Design the large gear of the first stage in a robot's base joint. A motor pinion drives it, and it drives the hollow input of a reducer.

Heights are from the hub face that it sits on:
- Pinion: 25 teeth, module 1.5, 20° pressure angle, 88.5 mm from the joint's axis, with teeth from −2 to +20.5 mm.
- Hub: face Ø92, spigot Ø61.96 and 6 mm high, six M6 threads on Ø76.
- A fixed roof lies at +26 mm, and the room round the gear is Ø176.
- Torque on the gear: 18 N m continuous, 50 N m peak, in both directions, at about 800 rpm.
- The pair needs 0.12 mm of backlash, half of it from this gear. Run-out must stay small, since play shows at the end of a 1.5 m arm.
- It runs in grease. 300 a year.

The centre distance sets the teeth: 2 × 88.5 / 1.5 − 25 = 93. The face is 20 mm wide and stays within the pinion's length.

At 50 N m the tooth force is 50 / 0.06975 = 717 N. With a form factor of 0.44 that bends the teeth at 717 / (20 × 1.5 × 0.44) = 54 MPa, which quenched and tempered 42CrMo4 bears easily. The steel is bought in that state. The blank is turned, its bore and seat are ground, and the teeth are hobbed last on that bore. No later quench can distort them, and run-out stays small. Each tooth is cut 0.06 mm thin for backlash.

One side is recessed to Ø120, leaving a web of 8 mm. Screw heads on a full 20 mm blank would reach 26 mm and touch the roof. In the recess they end at 14 mm. The Ø62 bore has a 0.8 mm lead-in for the spigot, and six 6.6 mm holes take the M6 screws.

The part in CadQuery (millimetres):

```python
"""Centre gear."""

import math
import cadquery as cq

CLEAR = {3: 3.4, 4: 4.5, 5: 5.5, 6: 6.6, 8: 9, 10: 11, 16: 18}  # ISO 273 medium, except M16, which has 17.5 there
LEAD_IN = 0.8
GEAR_W = 20
GEAR_WEB = 8
MODULE = 1.5
GEAR_TEETH = 93
BACKLASH = 0.06
GEAR_BORE = 62
GEAR_CIRCLE = 76


def sin(degrees):
    return math.sin(math.radians(degrees))


def cos(degrees):
    return math.cos(math.radians(degrees))


def tan(degrees):
    return math.tan(math.radians(degrees))


def polar(r, degrees):
    return r * cos(degrees), r * sin(degrees)


def gear_outline(teeth):
    """Involute teeth of 20 degrees, one of them on +x."""
    pitch = MODULE * teeth / 2
    base, tip, root = pitch * cos(20), pitch + MODULE, pitch - 1.25 * MODULE

    def half_angle(r):
        a = math.acos(min(1, base / r))
        return math.degrees((math.pi * MODULE / 2 - BACKLASH) / (2 * pitch) + tan(20) - math.radians(20) - math.tan(a) + a)

    radii = [root + (tip - root) * k / 5 for k in range(6)]
    profile = cq.Workplane("XY").moveTo(*polar(root, -half_angle(root)))
    for k in range(teeth):
        middle = 360 * k / teeth
        rise, fall = ([polar(r, middle + side * half_angle(r)) for r in radii] for side in (-1, 1))
        if k > 0:
            profile = profile.lineTo(*rise[0])
        profile = (
            profile.spline(rise[1:], includeCurrent=True)
            .lineTo(*fall[-1])
            .spline(fall[-2::-1], includeCurrent=True)
        )
    return profile.close()


GEAR_RIM, GEAR_ROOT = 120, 0.8

gear = (
    gear_outline(GEAR_TEETH)
    .extrude(GEAR_W)
    .faces(">Z")
    .workplane(origin=(0, 0, 0))
    .cboreHole(GEAR_BORE, GEAR_RIM, GEAR_W - GEAR_WEB)
)
gear = gear.edges("%CIRCLE").edges("<Z").chamfer(LEAD_IN)
gear = gear.edges("%CIRCLE").edges(cq.selectors.RadiusNthSelector(-1)).edges("<Z").fillet(GEAR_ROOT)
gear = (
    gear.faces("<Z")
    .workplane(origin=(0, 0, 0))
    .polarArray(GEAR_CIRCLE / 2, 0, 360, 6)
    .hole(CLEAR[6])
)

result = gear
```
